A 6002 bearing, 32 outside and 9 wide, supports the rear of a motor shaft that also carries a glass encoder disc. The aluminium end plate it sits in grows more than the bearing does, and the disc must stay within about 0.02 mm of centre from 20 to 105 °C. Design the part between the two.

From the floor of the plate's seat, the seat is 37 H6 and 5.9 deep. The bearing's rear face is 2.4 from the floor, with spring washers in that gap, and its front face is 11.4 from it. The rotor starts 16.4 from the floor. The bearing must slide lengthwise under 180 N of spring force, yet its outer ring must not creep round. The side load is 181 N. We make 100,000 motors a year, with one of these in each.

The seat has to grow with the bearing, so it is steel. In bare aluminium the fit would open by 32 × 85 K × 10⁻⁵ = 0.027 mm. The shaft could then sit 0.014 off centre, most of the 0.02 allowed, before the bearing's own play and fit are counted.

I turn a ring from S355 tube, 12.4 long. It stands on the plate's floor and covers the whole bearing with 1 mm to spare at the front. The outside is 37.08. Of that 0.08 press, about 0.03 is lost when the aluminium is hot.

Pressing closes the bore a little, so the bore is honed last, in the plate, to 32.004. That lets the bearing slide with very little play.

A groove at the bearing's middle, 33.6 across and 1.4 wide, takes a 1 mm O-ring. Squeezed into 0.8 mm, it grips the outer ring against creep and still allows the slow lengthwise movement. Under the groove 1.7 mm of wall remains. The front of the bore and the rear of the outside are chamfered by 0.5 to lead the bearing and the press fit.

CAD program (FreeCAD, mm):

```python
"""Bearing liner. Seat of the 6002. It grows with the bearing when warm, which keeps the code disc on the detector's axis; its bore is sized last, in the plate. Here z = 0 is the liner's front end, and the floor of the plate's seat is at z = 12.4."""

import FreeCAD as App
import Part
from FreeCAD import Vector

LEAD_IN = 0.5
HOUSING_L = 74.5
SLIP = 0.004
REAR_BEARING = (15, 32, 9)
REAR_BEARING_Z = 65
STEEL_LINER_D, STEEL_LINER_REACH, STEEL_LINER_PRESS = 37, 10.5, 0.08  # the bearing's seat, pressed into the boss
CREEP_GROOVE_D = 33.6
CREEP_GROOVE_W = 1.4
WAVE_GAP = 2.4
REAR_BEARING_END = REAR_BEARING_Z + REAR_BEARING[2]
CREEP_RING_Z = REAR_BEARING_Z + REAR_BEARING[2] / 2

SEAT_FLOOR = REAR_BEARING_END + WAVE_GAP - HOUSING_L
STEEL_LINER_BORE, STEEL_LINER_OUTSIDE = REAR_BEARING[1] + SLIP, STEEL_LINER_D + STEEL_LINER_PRESS
STEEL_LINER_Z, STEEL_LINER_L = HOUSING_L - STEEL_LINER_REACH, STEEL_LINER_REACH + SEAT_FLOOR

liner = Part.makeCylinder(STEEL_LINER_OUTSIDE / 2, STEEL_LINER_L)
liner = liner.cut(Part.makeCylinder(STEEL_LINER_BORE / 2, STEEL_LINER_L))

rims = [e for e in liner.Edges if isinstance(e.Curve, Part.Circle)]
mouth = [e for e in rims if e.CenterOfMass.z < STEEL_LINER_L / 2]
foot = [e for e in rims if e.CenterOfMass.z > STEEL_LINER_L / 2]
liner = liner.makeChamfer(LEAD_IN, [
    min(mouth, key=lambda e: e.Curve.Radius),
    max(foot, key=lambda e: e.Curve.Radius),
])

groove_z = CREEP_RING_Z - STEEL_LINER_Z - CREEP_GROOVE_W / 2
liner = liner.cut(Part.makeCylinder(CREEP_GROOVE_D / 2, CREEP_GROOVE_W, Vector(0, 0, groove_z)))

result = liner
Part.show(result)
```
